Each side leg of a lifter cart folds through 90° about an upright pin and is locked spread or folded. Two of these parts, one above the other, join the pin to the cart's bracket.

Datum is the pin's axis, with the spread leg along +X and the folded leg along −Y.
- Pin 20 mm.
- Bracket plate 12 mm thick, outer face at X −48, with two slots 85.4 x 15.4 mm from Y −60.2 to 25.2. The slots' centres are 34 mm apart in height.
- The leg's two cheeks have inner faces 50 mm apart, centred on the pair.
- The leg's square tube end stands 84 mm from the axis and must find a stop at both ends of the fold.
- A 20 mm lock pin at 58 mm radius reaches 14.5 mm past the upper cheek's inner face; its last 1 mm is chamfered.
- Driving against a kerb loads the lock pin with 30 kN.
- 240 a year.

The 30 kN at the lock decides the plate. At 15 mm thick it sits 0.5 mm inside the cheek, so the lock pin bears on 13 mm: 30 kN / (13 x 20) = 115 MPa, comfortable for S355.

The outline does the stopping. Two straight flanks lie 83.4 mm from the axis, one for each end of the fold, and the leg's tube end meets them after 0.6 mm. Between them the edge is round. Outside each 20.5 mm lock hole, 15 mm of metal remains.

At the root, a tenon 85 mm wide and 6 mm long enters the bracket's slot. It ends half way through, which leaves a pocket for welding from behind and keeps the front clear.

The plate's thickness has an upper limit. The slot leaves 0.4 mm for it, but 15 mm plate may be rolled up to 1 mm over size (EN 10029, class A). At 16 mm the tenon does not enter, and the pair fills the whole 34 + 16 = 50 mm between the cheeks, so the leg binds. So the drawing limits the plate to 15.3 mm, measured on the sheet before any are cut; that leaves 0.1 mm in the slot and 0.35 mm at each cheek. A thicker sheet is not used for sectors.

The blank is laser cut. The 20 mm pin hole is drilled and reamed through both sectors in one stroke after welding, so weld distortion cannot put the pair out of line.

The model, in CadQuery:

```python
"""Leg sector. Its straight flanks stop the leg at both ends of the fold. Both sectors of a bracket are drilled and reamed for the pin in one stroke, after welding."""

import math
import cadquery as cq

HALF_W = 317
WALL_T = 12
LEG_Y = 377
LEG_ROOT = 84
LEG_INDEX_R = 58
TENON = (-60, 25)
TENON_L = 6
PLATE_T = 15  # 15.3 at most, measured on the sheet before cutting: thicker plate jams in the slot and between the cheeks
SWING_PLUNGER_PIN = 20
INDEX_PLAY = 0.5

LEG_BRACKET_X = HALF_W + WALL_T - LEG_Y

root, r = LEG_BRACKET_X, LEG_ROOT - 0.6
tenon = [(root, TENON[1]), (root - TENON_L, TENON[1]), (root - TENON_L, TENON[0]), (root, TENON[0])]

result = (
    cq.Workplane("XY")
    .polyline([(root, 35), *tenon, (root, -70), (root + 12, -r), (0, -r)])
    .threePointArc((r * math.sqrt(0.5), -r * math.sqrt(0.5)), (r, 0))
    .lineTo(r, 35)
    .close()
    .extrude(PLATE_T)
    .edges("|Z").edges(">X").edges(">Y")
    .fillet(4)
    .faces(">Z")
    .workplane(origin=(0, 0, PLATE_T))
    .hole(20)
    .pushPoints([(LEG_INDEX_R, 0), (0, -LEG_INDEX_R)])
    .hole(SWING_PLUNGER_PIN + INDEX_PLAY)
)
```
